A guard is wanted over each rear wheel of a robotic mower, to catch dirt and keep hands off the tread near the carrying handle at the back. It should reach from a little ahead of the wheel's top back to about axle height. 6,000 a year, one shape for both sides.

Datum: the wheel's axle. The tyre is 316 mm across and 84 mm wide. A steel strap, 26 mm wide, crosses above the wheel 12 mm behind the axle. Its underside is 173 mm above the axle and arched across to a 90 mm radius. It has two M3 threads, square to that arch, 11 degrees to each side of its middle. The strap's middle is 2 mm inboard of the tyre's, and its leg comes down 45 mm inboard of its own middle.

Either end may be pushed with 20 N by a hedge or a hand. Full sun, frost, hosing.

ASA stands the sun, and an injection mould suits the double curve. The fender is a 3 mm shell with an outer radius of 173 mm, centred 12 mm behind the axle, so it fits under the strap. The gap to the tyre grows from about 7 mm at the front edge to 24 mm at the tail, where clods need room to fall out.

It runs from 27 degrees ahead of the top to 88 degrees behind. Across, it is arched to 90 mm like the strap. A flat shell 70 mm wide would see 33 MPa from 20 N at the tail; the arch lowers that. The 70 mm width keeps it clear of the strap's leg.

The arch alone would leave the tail too limber. Its section has about 1,050 mm⁴, and with 2,200 MPa for ASA a forward push of 20 N would bend the tail about 29 mm, past the 24 mm gap and onto the tread. So two ribs stand on the outer face, 10 mm to each side of the middle, from 1.5 mm behind the strap to the tail. They are 2 mm thick at the foot and rise 12 mm over the crown, which brings the section to about 4,900 mm⁴. The ribbed length then bends the tail 29 × 1,050 / 4,900 = 6 mm, and the bare shell between the screws and the ribs adds up to 6 mm. That makes about 12 mm, half the gap. The arch also flattens somewhat as it bends, which these sums leave out; the other half of the gap is there for that. Both ends of each rib are cut off along the mould's line of draw, as square ends would be undercut.

The mould opens along a line 32 degrees behind the top, near the middle of the arc, so neither end is undercut. A 1.5 mm chamfer under the rim takes the sharpness off nose and tail. The two 3.4 mm holes point along the arch's radii, at an angle to the draw, so they are drilled in a jig. Being symmetrical from side to side, one mould serves left and right.

The part in build123d (millimetres):

```python
"""Fender. The origin is the centre of its 173 mm radius, 12 mm behind the axle; x runs along the axle, y to the rear, z up."""

import math
from functools import cache
from build123d import *

WALL = 3.0
DRAFT = 1.0
FENDER_R = 173
FENDER_CROWN = 90
FENDER_HALF = 35
FENDER_TIP, FENDER_TAIL, FENDER_PULL = 27, 88, 32  # degrees before and behind the top; the line of draw
FENDER_LAND = 1.5  # the chamfer under its rim, which blunts nose and tail
RIB_X, RIB_T, RIB_HIGH, RIB_START = 10, 2, 12, 4.5  # the ribs that stiffen the tail; they start so many degrees behind the top, clear of the strap
STAY_HOLES = (-11, 11)


def tan(angle):
    return math.tan(math.radians(angle))


def both(half, *middle):
    """A whole outline from its right half, and the corner that lies on the middle line before it."""
    return [*middle, *half, *[(-x, y, r) for x, y, r in reversed(half)]]


def outline_edges(corners, inset=0.0, z=0.0):
    """A counter-clockwise polygon (x, y, corner radius), moved in by inset."""
    bends = []
    for before, here, after in zip(corners[-1:] + corners[:-1], corners, corners[1:] + corners[:1]):
        u, v = Vector(here[0] - before[0], here[1] - before[1]).normalized(), Vector(after[0] - here[0], after[1] - here[1]).normalized()
        turn = math.atan2(u.cross(v).Z, u.dot(v))
        point = Vector(here[0], here[1], z) + Vector(-u.Y - v.Y, u.X + v.X) * (inset / (1 + u.dot(v)))
        radius = max(here[2] - inset * math.copysign(1, turn), 0.3) if len(here) > 2 and here[2] else 0
        reach = radius * abs(math.tan(turn / 2))
        bends.append((point - u * reach, point + (v - u).normalized() * radius * (1 / math.cos(turn / 2) - 1), point + v * reach) if radius else (point,))
    edges = []
    for bend, following in zip(bends, bends[1:] + bends[:1]):
        edges += [Edge.make_three_point_arc(*bend)] if len(bend) > 1 else []
        edges.append(Edge.make_line(bend[-1], following[0]))
    return edges


def flank(low, high):
    """The flat or conical face between two edges."""
    if low.geom_type == GeomType.LINE:
        return Face(Wire.make_polygon([low @ 0, low @ 1, high @ 1, high @ 0]))
    if math.dist(tuple(low.arc_center)[:2], tuple(high.arc_center)[:2]) > 1e-6:
        return Face.make_surface_from_curves(low, high)
    return Face.revolve(Edge.make_line(low @ 0, high @ 0), math.degrees(low.length / low.radius), Axis(low.arc_center, (0, 0, (low % 0).cross(low % 0.5).Z)))


def tiers(corners, *levels):
    """A solid through an outline at several levels (z, inset)."""
    rims = [outline_edges(corners, inset, z) for z, inset in sorted(levels)]
    sides = [flank(a, b) for low, high in zip(rims, rims[1:]) for a, b in zip(low, high)]
    return Solid(Shell([Face(Wire(rims[0])), *sides, Face(Wire(rims[-1]))])).fix()


def drafted(corners, z0, z1, inset=0.0, angle=DRAFT):
    """An outline at z0, narrowing toward z1."""
    return tiers(corners, (z0, inset), (z1, inset + abs(z1 - z0) * tan(angle)))


def rod(diameter, start, way, length):
    return Solid.make_cylinder(diameter / 2, length, Plane(start, z_dir=way))


@cache
def fender_body(lift=0.0):
    """The solid wheel-shape under a fender's outer face, its axis along x."""
    radius = FENDER_CROWN + lift
    edge = (FENDER_R - FENDER_CROWN + math.sqrt(radius**2 - 50**2), 50)
    arc = Edge.make_three_point_arc((-50, 0, edge[0]), (0, 0, FENDER_R + lift), (50, 0, edge[0]))
    rest = Wire.make_polygon([(50, 0, edge[0]), (50, 0, 0), (-50, 0, 0), (-50, 0, edge[0])], close=False)
    return Rot(180, 0, 0) * Solid.revolve(Face(Wire([arc, *rest.edges()])), 360, Axis.X)


def fender_hole(angle, z):
    """A frame on the fender's crown, across it by angle and off its outer face by z."""
    return Pos(0, 0, FENDER_R - FENDER_CROWN) * Rot(0, angle, 0) * Pos(0, 0, FENDER_CROWN + z)


def fender_rib(x):
    """A rib along the outer face, from behind the strap to the tail, its ends cut off along the line of draw."""
    side = [(RIB_T / 2 - RIB_HIGH * tan(DRAFT), RIB_HIGH), (RIB_T / 2, 0), (RIB_T / 2 + 1.5, -1.5)]  # half its width and the height over the crown; it flares into the shell
    profile = [(x + w, 0, FENDER_R + z) for w, z in side] + [(x - w, 0, FENDER_R + z) for w, z in side[::-1]]
    start, end = (FENDER_R * math.sin(math.radians(a - FENDER_PULL)) for a in (RIB_START, FENDER_TAIL))
    length = drafted([(x - 5, start), (x + 5, start), (x + 5, end - 1), (x - 5, end - 1)], 60, 190, 0, 0.7)
    return Solid.revolve(Face(Wire.make_polygon(profile)), 360, Axis.X) & (Rot(-FENDER_PULL, 0, 0) * length)


drilled = True

front, rear = (FENDER_R * math.sin(math.radians(a)) for a in (-FENDER_TIP - FENDER_PULL, FENDER_TAIL - FENDER_PULL))
plan = both([(FENDER_HALF - 19, front, 14), (FENDER_HALF, front + 13, 34), (FENDER_HALF, rear - 9, 22), (FENDER_HALF - 16, rear, 14)])
with BuildPart() as fender:
    add(fender_body())
    add(fender_body(-WALL), mode=Mode.SUBTRACT)
    add(Rot(-FENDER_PULL, 0, 0) * drafted(plan, 60, 180, -0.6, 0.7), mode=Mode.INTERSECT)
    underside = min(fender.faces().sort_by(SortBy.AREA)[-2:], key=lambda face: face.distance_to((0, 0, 0)))
    chamfer(underside.edges(), FENDER_LAND)
    add([fender_rib(x) for x in (RIB_X, -RIB_X)])
    if drilled:
        add([fender_hole(a, -5) * rod(3.4, (0, 0, 0), (0, 0, 1), 7) for a in STAY_HOLES], mode=Mode.SUBTRACT)

result = fender.part
```
